To tilt a laser head, this part rises without turning and lifts the head's tail. Heights are from the tail's hard pad at mid-travel; the screw stands below it.

- Tip: a supplied 4 mm hardened ball, standing 1 mm proud, carries 74 N against the pad.
- Nut: brass, M6 x 0.5, turned by hand. Its 14 mm collar has its top 9.8 mm below the pad, and its thread is 7.1 mm long.
- Travel: 4.5 mm up and down. Going down, the part stops on the collar. Going up, a supplied 7 mm washer on an M3 screw at its foot stops under the nut's thread.
- Guide: a supplied pin, 2.5 x 6 mm, runs in an upright slot in a wall 7.5 to 9.5 mm behind the axis. It holds 1 N·m.
- With the washer and its screw head, 2.2 mm together, the part must end within 24 mm of the pad.
- 200 a year, in rooms with workshop dust.

The screw must push, stop at both ends and never turn. It is turned from 303 stainless, which machines freely and runs well in brass, then cross-drilled and passivated.

The head's thickness follows from the stack: 9.8 mm to the collar, less 1 mm of ball and 4.5 mm of travel, leaves 4.3 mm. At 13 mm across it lands squarely on the collar and clears the wall behind by 1 mm. The shank is 16.1 mm long: 9 mm of travel plus the nut's 7.1 mm.

The ball is pressed into a 3.97 mm hole, 3 mm deep. Its widest circle then lies 1 mm inside, so the hole grips it.

The guide pin is pressed into the side of the head, where 0.9 mm of metal remains above and below it. At 1 N·m it carries 1 / 0.0085 = 118 N.

A 5.2 mm neck under the head gives the threading tool room to run out. The foot is tapped M3 for the stop washer.

The part in build123d (millimetres):

```python
"""Lift screw, upright: z = 0 is the top of its head, 1 mm below the pad, and the slotted wall is toward -x."""

from build123d import *

PITCH = {2.5: 0.45, 3: 0.5, 4: 0.7, 5: 0.8, 8: 1.25, 9.525: 1.5875, 10: 1.5}
TAP_DEPTH = 7
BASE_T = 10
PLATE_H = 7.5
BLOCK_Z = BASE_T + PLATE_H
TAIL_Z = 22.5
TIP_Z = (6, 9)
SCREW_D = 6
NECK_D = 5.2
NECK_L = 1.1
TIP_BALL_D = 4
BALL_SINK = 3
TIGHT = 0.03
LIFT_TRAVEL = 4.5
COLLAR_T = 3.2
COLLAR_SINK = 2
NUT_Z, LIFT_Z = BLOCK_Z - COLLAR_SINK, TAIL_Z + TIP_Z[0] - TIP_BALL_D + BALL_SINK
LIFT_L, LIFT_HEAD_D, LIFT_HEAD_T = 20.4, 13, LIFT_Z - LIFT_TRAVEL - NUT_Z - COLLAR_T
PIN_D = 2.5
PIN_DEPTH = 3.6
PIN_TIGHT = 0.02


def profile(corners):
    """A face from its corners (u, v) or (u, v, radius)."""
    with BuildSketch(mode=Mode.PRIVATE) as sketch:
        Polygon(*[c[:2] for c in corners], align=None)
        for u, v, r in [c for c in corners if len(c) > 2 and c[2]]:
            fillet(sketch.vertices().sort_by_distance((u, v, 0))[0], r)
    return sketch.sketch


def holes(places, way, d, depth):
    """Flat-bottomed holes that start at the places and go that way."""
    with Locations(*[Plane(p, z_dir=way) for p in places]):
        Cylinder(d / 2, depth, align=STANDING, mode=Mode.SUBTRACT)


def tapped(places, way, d, depth=TAP_DEPTH):
    """Blind threads, drilled three pitches deeper."""
    holes(places, way, d, depth)
    holes(places, way, d - PITCH[d], depth + 3 * PITCH[d])


def turned(points, mode=Mode.ADD):
    """Revolves a half section (radius, z) about z."""
    revolve(Plane.XZ * profile(points), Axis.Z, mode=mode)


STANDING = (Align.CENTER, Align.CENTER, Align.MIN)
UP = (0, 0, 1)
DOWN = (0, 0, -1)
FRONT = (1, 0, 0)


def ball_tipped(head, thick, length):
    turned([(0, -length), (SCREW_D / 2, -length), (SCREW_D / 2, -thick - NECK_L), (NECK_D / 2, -thick - NECK_L),
            (NECK_D / 2, -thick), (head / 2, -thick), (head / 2, 0), (0, 0)])
    holes([(0, 0, 0)], DOWN, TIP_BALL_D - TIGHT, BALL_SINK)


with BuildPart() as part:
    ball_tipped(LIFT_HEAD_D, LIFT_HEAD_T, LIFT_L)
    holes([(-LIFT_HEAD_D / 2, 0, -LIFT_HEAD_T / 2)], FRONT, PIN_D - PIN_TIGHT, PIN_DEPTH)
    tapped([(0, 0, -LIFT_L)], UP, 3)

result = part.part
```
